This pinion turns a robot's base. It sits on a gearbox shaft of 8.012 mm that is 9.7 mm long above a 12 mm shoulder, with a 2 mm key reaching 4.8 mm from the axis; a 9 mm washer and a screw close the shaft's end.

Measured up from the shoulder, it meshes with a spring-loaded gear from 0.65 to 3.65 mm and a ring gear from 3.7 to 9.7 mm. Both have 108 teeth, module 1, 20°, profile shift −0.4, at 63 mm centres, and want 0.12 mm of play against the ring gear, whose own teeth give half. Springs turn the first gear against the second with 5.5 N·m, so that the pair grips the pinion's teeth. The pinion enters from below through a 24 mm bore and slides into mesh blind. It carries 3.3 N·m, 4 at peak, at up to 300 rpm in grease for 10,000 hours. We build 200 robots a year, with one in each.

At 63 mm centres the mate leaves 2 × 63 − 108 = 18 teeth, and its −0.4 shift asks for +0.4 here. The tip circle is then 20.8 mm, which passes the 24 mm bore. I thin the teeth by 0.06 mm for this gear's half of the play.

The rated torque puts 3.3 / 0.009 = 370 N on the teeth, and the springs add 5.5 / 0.054 = 100 N in the direction in which both press on the same flank. That makes 470 N on small flanks that each meet the mate six times per table turn. That calls for a hard surface over a tough core: 16MnCr5, hobbed, broached for the key, case-hardened, and then ground in the bore so that the teeth run true.

The pinion is 9.7 mm wide, which covers both gears and ends level with the shaft, where the washer holds it. The root circle is 16.3 mm and the keyway reaches 5 mm from the axis, so 3.1 mm of steel remain over it. The upper tooth ends have a 1 mm chamfer to find the gaps during blind assembly, and the lower mouth of the bore has a 0.5 mm lead-in for the press fit.

The model, in CadQuery:

```python
"""Base pinion. z counts up from the underside of the robot's base; the shaft's shoulder is at z = 54."""

from math import acos, cos, pi, radians, sin, tan
import cadquery as cq

LEAD = 0.5


def polar(r, angle):
    return r * cos(radians(angle)), r * sin(radians(angle))


BASE_TOP = 72
TABLE_BEARING = (100, 116, 8)  # the bearing above the gears: bore, outside, width
NIP = 0.2  # the bearing stands this proud of its seat
BEARING_TOP = BASE_TOP + NIP
BEARING_UNDER = BEARING_TOP - TABLE_BEARING[2]
GEAR_MODULE = 1
PINION_TEETH = 18
GEAR_BACKLASH = 0.06
GEAR_SHIFT = 0.4  # profile shift, plus on the pinion and minus on the table's gears
TOOTH_LEAD = 1
PINION_TIP = GEAR_MODULE * (PINION_TEETH + 2 + 2 * GEAR_SHIFT)
GEAR_TOP = BEARING_UNDER - 0.5
PINION_UNDER, PINION_BORE, PINION_KEY = 54, 8, (2, 5)  # the last is the DIN 6885 keyway: width, reach from the axis


def seat(d, start, end, lead=LEAD):
    """A bore with a lead-in at its mouth."""
    return turn([(0, start), (d + 2 * lead, start), (d, start + lead), (d, end), (0, end)])


def turn(profile):
    """Revolves a profile of corners (diameter, z) about the z axis."""
    points = [(d / 2, z) for d, z in profile]
    return cq.Workplane("XZ").polyline(points).close().revolve(360, (0, 0, 0), (0, 1, 0))


def teeth(module, count, backlash, start, end, shift=0):
    """An involute spur gear, 20 degrees, with a tooth on +x."""
    pitch_r = module * count / 2
    datum_r, thick = pitch_r + shift * module, module * (pi / 2 + 2 * shift * tan(radians(20))) - backlash
    base_r, root_r, tip_r = pitch_r * cos(radians(20)), datum_r - 1.25 * module, datum_r + module
    involute = lambda r: tan(acos(min(base_r / r, 1))) - acos(min(base_r / r, 1))
    half = lambda r: (thick / (2 * pitch_r) + involute(pitch_r) - involute(r)) * 180 / pi
    low_r = max(base_r, root_r)
    gear = cq.Workplane("XY", origin=(0, 0, start)).moveTo(*polar(root_r, -half(root_r)))
    for i in range(count):
        middle = 360 * i / count
        if i > 0:
            gear = gear.lineTo(*polar(root_r, middle - half(root_r)))
        if low_r > root_r:
            gear = gear.lineTo(*polar(low_r, middle - half(low_r)))
        gear = (
            gear.threePointArc(polar(datum_r, middle - half(datum_r)), polar(tip_r, middle - half(tip_r)))
            .lineTo(*polar(tip_r, middle + half(tip_r)))
            .threePointArc(polar(datum_r, middle + half(datum_r)), polar(low_r, middle + half(low_r)))
        )
        if low_r > root_r:
            gear = gear.lineTo(*polar(root_r, middle + half(root_r)))
    return gear.close().extrude(end - start)


def tooth_lead(tip, face, size):
    """Chamfers the ends of a base gear's teeth, which slide into mesh; size is negative on a face that looks up."""
    past = 1 + 0.5 / abs(size)
    return turn([(tip - 2 * abs(size), face), (tip + 1, face), (tip + 1, face + size * past)])


keyway = cq.Workplane("XY", origin=(0, 0, PINION_UNDER)).box(
    PINION_KEY[1], PINION_KEY[0], GEAR_TOP - PINION_UNDER, centered=(False, True, False)
)

pinion = (
    teeth(GEAR_MODULE, PINION_TEETH, GEAR_BACKLASH, PINION_UNDER, GEAR_TOP, GEAR_SHIFT)
    .cut(tooth_lead(PINION_TIP, GEAR_TOP, -TOOTH_LEAD))
    .cut(seat(PINION_BORE, PINION_UNDER, GEAR_TOP))
    .cut(keyway)
)

result = pinion
```
